Where a robot's cables leave the hollow centre of a joint, they bend sharply over its mouth and twist half a turn each way, millions of times. We need something at that mouth that doesn't wear through their insulation.

The bundle is three wires of 6.2 mm and one of 4 mm, without a jacket. Measured from the joint's mounting face, z positive into the joint:

- The steel flange starts at z = -3 with a 35 mm bore. At z = 1.8 this steps out to 37 mm.
- A steel shaft, fixed in the 37 mm bore afterwards, ends at z = 6. The liner inside it has a 30 mm bore, which must run on without a step.
- In front of the flange there is free room to z = -20.

Nobody can reach the place once the joint is built, so the part must not work loose. It may turn. 400 a year.

Wires without a jacket rub here for the joint's whole life, so the part is acetal: it slides well and has no hard edge. At 400 a year it is turned from bar, without a mould.

The bore is 30 mm, level with the liner behind it. The body is 34.8 mm, 0.1 mm clear of the flange all round, with a 2.4 mm wall.

It needs no glue or screw. A collar of 36.8 mm, 4 mm thick, lies in the 4.2 mm between the flange's step and the shaft's end. It can't leave either way, and 0.1 mm at each face keeps it from being squeezed when the shaft goes in.

The mouth stands 5 mm in front of the steel, to z = -8, so the wires turn on plastic and not on the flange's edge. Its inner edge is rounded 1 mm. At the other end a 0.5 mm chamfer keeps the wires from catching at the seam with the liner.

The model, in build123d:

```python
"""Large sleeve."""

import math
from dataclasses import dataclass
from typing import NamedTuple
from build123d import *

class Ring(NamedTuple):
    """Screws or pins of one size, evenly spaced on a circle."""
    count: int
    size: float
    circle: float
    start: float = 0
    length: float = 0

    @property
    def angles(self):
        return [self.start + 360 * k / self.count for k in range(self.count)]

    @property
    def at(self):
        return [polar(self.circle / 2, a) for a in self.angles]


def polar(radius, angle):
    return radius * math.cos(math.radians(angle)), radius * math.sin(math.radians(angle))


TAP_DRILL = {3: 2.5, 4: 3.3, 5: 4.2, 6: 5, 8: 6.8, 10: 8.5}
DRILL_POINT = 140
BEARING_FIT = 0.005  # on a ground journal, k5; the rotor's bearings have C3 clearance, of which 0.015 or more is left on average
TRACK_RELIEF = 0.1  # off a seal's track that a bearing passes on its way to its journal
LEAD_IN = 0.5
SPIGOT = 3
BOARD_LIFT = 3
CARRIER_T = 6
BOARD_SCREW = 10
HEAD_T = 4.7
TRACK_GAP = 0.8
CLIP_T = 1.5
CLIP_GROOVE = (1.2, 1.6)
SHIM_T, BOSS_DEPTH = 0.2, 3  # the friction shim under a flexspline, and how far flexspline and circular spline enter their bearing
SHAFT_START = 6
SLEEVE_COLLAR = 4
SLEEVE_MOUTH = 5
LINER_WALL = 1
TIE_T = 1
TIE_BACK = 5


class Harness(NamedTuple):
    """The two bus wires, the earth wire and the sleeve of signal cores. grommet: the hole for theirs."""
    name: str
    bus: float
    pitch: float
    grommet: float
    signal: float = 4

    @property
    def wires(self):
        """Use and pin -> diameter, place in a row, and place in the square bundle that fills a bore."""
        uses, unit = (("bus", -1), ("bus", 0), ("bus", 1), ("signal", 0)), self.pitch / math.sqrt(20)
        return {use: (self.bus if use[0] == "bus" else self.signal, k * self.pitch / 2, (k * unit, v * unit)) for use, k, v in zip(uses, (-3, -1, 1, 3), (1, -3, 3, -1))}

    @property
    def half(self):
        """Of the row's width."""
        return 1.5 * self.pitch + self.bus / 2


THICK = Harness("Large", 6.2, 7.5, 22)


class Plug(NamedTuple):
    """A keyed socket on a board, with its plug. hole: what the board has for a power socket's pin."""
    pins: int
    pitch: float
    length: float
    width: float
    height: float
    hole: float = 0

    @property
    def pins_at(self):
        return [((k - (self.pins - 1) / 2) * self.pitch, 0) for k in range(self.pins)]


PLUGS = {
    "Large bus plug": Plug(3, 9, 27, 10, 20, 4.5), "Large motor plug": Plug(3, 7.5, 24, 9, 20, 3.4),
    "Small bus plug": Plug(3, 6, 18, 7, 14, 3), "Small motor plug": Plug(3, 4, 13, 5.5, 14, 1.8),
    "Signal plug": Plug(10, 2, 12, 8.3, 11.6), "Encoder plug": Plug(7, 1.25, 12, 4.5, 7), "Brake plug": Plug(2, 2, 6, 4.5, 8), "Sensor plug": Plug(2, 1.25, 4.3, 3.2, 7),
}


@dataclass(frozen=True, eq=False)
class Board:
    """A drive board and the encoder under it. sockets: use -> plug, x, y, angle of its row of pins."""
    name: str
    d: float
    bore: float
    posts: Ring
    head_d: float
    head_bore: float
    head_screws: Ring
    tracks: tuple  # outside of the output's ring, inside and outside of the motor's
    pad: tuple  # under the bridge: from x to x, and its width
    branch: Harness
    sockets: dict


LARGE_BOARD = Board("Large", 146, 44, Ring(4, 4, 132, 45, BOARD_SCREW), 104, 52, Ring(4, 3, 90, 45, 6), (70, 76, 96), (-61, -26, 68), THICK, {
    "bore bus": ("Large bus plug", -4, 46, 0), "bore signal": ("Signal plug", 18, 46, 0),
    "branch bus": ("Large bus plug", 39, -4, 90), "branch signal": ("Signal plug", 39, 18, 90),
    "motor": ("Large motor plug", -54, 0, 90), "brake": ("Brake plug", -16, -57, 0), "sensor": ("Sensor plug", 0, -57, 0), "encoder": ("Encoder plug", 16, -57, 0),
    "monitor encoder": ("Encoder plug", 10, 59, 0)})


@dataclass(eq=False)
class Drive:
    """One size of joint. z runs from the face of the link that its output is bolted to toward the lid."""
    name: str
    ratio: int
    rated: int
    peak: int
    speed: int
    # output flange, its seal, and the bolts from the reducer's output into it
    pilot: float
    flange: float
    flange_t: float
    flange_screws: Ring
    dowel: Ring
    seal_w: float
    land: float
    hub: float
    output_bolts: Ring
    # the housing's front bore and ledge, and the reducer in them
    bore: float
    ledge_bore: float
    z_ledge: float
    ledge_t: float
    case_screws: Ring
    z_motor: float
    gear_spigot: float
    cup: float  # the flexspline, or the cycloidal reducer's carrier
    cord: float
    gear_rings: tuple  # bores of the O-rings in the reducer's faces toward the ledge and toward the motor
    # output shaft and rotor shaft
    tube: float
    tube_bore: float
    shaft_bore: float
    front_bearing: tuple
    rear_bearing: tuple
    tail_bearing: tuple
    preload: tuple  # the wave spring's fitted and free height, and its force
    shaft_seal_w: float
    tail_seal: float
    # frameless motor and its case
    stator: float
    stack: float
    coil: float
    rotor: tuple
    case: float
    case_flange: float
    case_flange_t: float
    motor_screws: Ring
    plate: float
    plate_t: float
    plate_screws: Ring
    window: float  # between the rear plate's four legs
    lead: float
    lead_way: float
    # brake, encoder, board, and the harness in the bore
    brake: float
    brake_t: float
    brake_screws: Ring
    carrier: float
    board: Board
    harness: Harness
    # strain wave gears only
    cup_screws: Ring = None
    wave_screws: Ring = None

    def __post_init__(self):
        self.strain_wave = bool(self.cup_screws)
        self.z_out = self.flange_t + 1
        self.z_back = self.z_ledge + self.ledge_t
        self.z_hub = self.z_ledge - BOSS_DEPTH if self.strain_wave else self.z_out + 8
        self.z_cup = self.z_hub + SHIM_T
        self.z_seal = self.z_motor + SPIGOT + 1
        self.z_spring = self.z_seal + self.shaft_seal_w + 2
        self.z_front = self.z_spring + self.preload[0]
        self.z_room = self.z_front + self.front_bearing[2]
        self.z_stack = self.z_room + 2 + self.coil
        self.z_leads = self.z_stack + self.stack
        self.z_rear = self.z_leads + self.coil + 2
        self.z_end = self.z_rear + SPIGOT
        self.z_plate = self.z_end + self.plate_t
        self.z_brake = self.z_plate - 1.5
        self.z_bearing = self.z_brake - self.rear_bearing[2]
        self.z_disc = self.z_brake + 2 * CLIP_T
        self.z_ring = self.z_brake + self.brake_t + 1
        self.z_tail = self.z_ring + 5
        self.z_shim = self.z_tail + 1
        self.z_track = self.z_tail + 5
        self.z_support = self.z_track + TRACK_GAP
        self.z_tip = self.z_support + self.tail_bearing[2]
        self.z_carrier = self.z_support + HEAD_T
        self.z_deck = self.z_carrier + CARRIER_T
        self.z_board = self.z_deck + BOARD_LIFT
        self.z_nose = self.z_motor - 3 if self.strain_wave else self.z_motor - 24
        self.journal = self.tube - 1
        self.sleeve_seat = self.journal - 2
        self.track = self.front_bearing[0] - TRACK_RELIEF
        self.journals = (self.front_bearing[0] + BEARING_FIT, self.rear_bearing[0] + BEARING_FIT)
        self.clip = self.rear_bearing[0] - CLIP_GROOVE[0]
        self.brake_seat = self.rear_bearing[0] - 1
        self.brake_flats = self.brake_seat - 3
        self.ring_seat = self.brake_flats - 0.5
        self.nose = self.front_bearing[0] - 9
        self.nose_flats = self.nose - 4
        self.notch = 3 * PLUGS[self.board.sockets["motor"][0]].pitch + 1.5
        self.boss_t = self.cup_screws.size + 3.5 if self.strain_wave else 0
        self.legs = max(self.plate - 20, self.brake + 2)  # inside them
        self.carrier_screws, self.carrier_dowels = (Ring(count, 3, (self.plate + self.legs) / 2, start, length) for count, start, length in ((4, 35, 10), (2, 55, 2 * CARRIER_T)))
        self.way = (self.carrier + self.board.branch.bus) / 2 + 0.1  # where the branch's wires are tied to the carrier's edge
        self.tie_at = [(self.carrier / 2 - TIE_BACK, side * (self.board.branch.half + TIE_T / 2)) for side in (-1, 1)]


LARGE = Drive(
    "Large", ratio=185, rated=1500, peak=2500, speed=90,
    pilot=156, flange=200, flange_t=18, flange_screws=Ring(12, 10, 178, 0, 25), dowel=Ring(1, 8, 178, 15, 24), seal_w=12, land=148, hub=64, output_bolts=Ring(12, 10, 122, 15, 110),
    bore=220, ledge_bore=186, z_ledge=50, ledge_t=26, case_screws=Ring(12, 8, 203, 15, 35), z_motor=126, gear_spigot=160, cup=150, cord=1.5, gear_rings=(189, 162),
    tube=38, tube_bore=32, shaft_bore=43, front_bearing=(65, 85, 10), rear_bearing=(55, 72, 9), tail_bearing=(35, 44, 5), preload=(3, 6.5, 230), shaft_seal_w=8, tail_seal=47,
    stator=142, stack=45, coil=12, rotor=(72, 92), case=160, case_flange=185, case_flange_t=12, motor_screws=Ring(8, 6, 173, 22.5, 25),
    plate=160, plate_t=12, plate_screws=Ring(4, 4, 151, 18, 20), window=68, lead=5, lead_way=89.5,
    brake=122, brake_t=35, brake_screws=Ring(3, 5, 110, 90, 45), carrier=172, board=LARGE_BOARD, harness=THICK)


def half_section(corners):
    """The half section of a round piece: (diameter, z), with a third number for a chamfer, or a negative one for a radius."""
    with BuildSketch(Plane.XZ) as section:
        Polygon(*[(d / 2, z) for d, z, *_ in corners], align=None)
        for d, z, *edge in corners:
            if edge:
                corner = section.vertices().sort_by_distance((d / 2, z, 0))[0]
                chamfer(corner, edge[0]) if edge[0] > 0 else fillet(corner, -edge[0])
    return section.sketch


def drilled_depth(h):
    """How far the full diameter of the drill goes."""
    if h.through:
        return h.depth + 0.5
    return h.depth + {"tap": h.run_out * h.pitch, "ream": 0.6, "drill": 0}[h.kind]


def drill_size(h):
    return {"tap": h.d - h.fine if h.fine else TAP_DRILL.get(h.d), "ream": h.d - 0.2, "drill": h.d}[h.kind]


def hole_shape(h):
    """What drill, tap, reamer and counterbore take away; threads are plain, at their major diameter."""
    if h.sink:
        steps = [(h.sink[0], 1), (h.sink[0], -h.sink[1]), (h.d, -h.sink[1])]
    elif h.cone:
        steps = [(h.cone + 2, 1), (h.d, (h.d - h.cone) / 2)]
    else:
        steps = [(h.d + 2.6, 1), (h.d, -0.3)] if h.kind == "ream" else [(h.d, 1)]
    if h.edge:
        steps[:1] = [(h.mouth + 2 * (h.edge + 1), 1), (h.mouth, -h.edge)]
    end, core = drilled_depth(h), drill_size(h)
    if h.through:
        steps += [(h.d, -end), (0, -end)]
    else:
        steps += [(h.d, -h.depth), (core, -h.depth), (core, -end), (0, -end - core / 2 / math.tan(math.radians(DRILL_POINT / 2)))]
    return Solid.revolve(half_section([(0, 1), *steps]).face(), 360, Axis.Z)


def drill(*patterns):
    for h in patterns:
        shape = hole_shape(h)
        with Locations(h.face), Locations(*h.at):
            add(shape, mode=Mode.SUBTRACT)


def turned(corners, *patterns):
    with BuildPart() as piece:
        revolve(half_section(corners), Axis.Z)
        drill(*patterns)
    return piece.part


def sleeve_section(j):
    """Lines the bore's mouth, where the harness bends; its collar is shut in between flange and shaft."""
    bore, body, collar, z0, z1 = j.tube_bore - 2 * LINER_WALL, j.sleeve_seat - 0.2, j.journal - 0.2, -SPIGOT - SLEEVE_MOUTH, SHAFT_START - 0.1
    return [(bore, z0, -1), (body, z0, 0.3), (body, z1 - SLEEVE_COLLAR), (collar, z1 - SLEEVE_COLLAR), (collar, z1, 0.3), (bore, z1, LEAD_IN)]


result = turned(sleeve_section(LARGE))
```
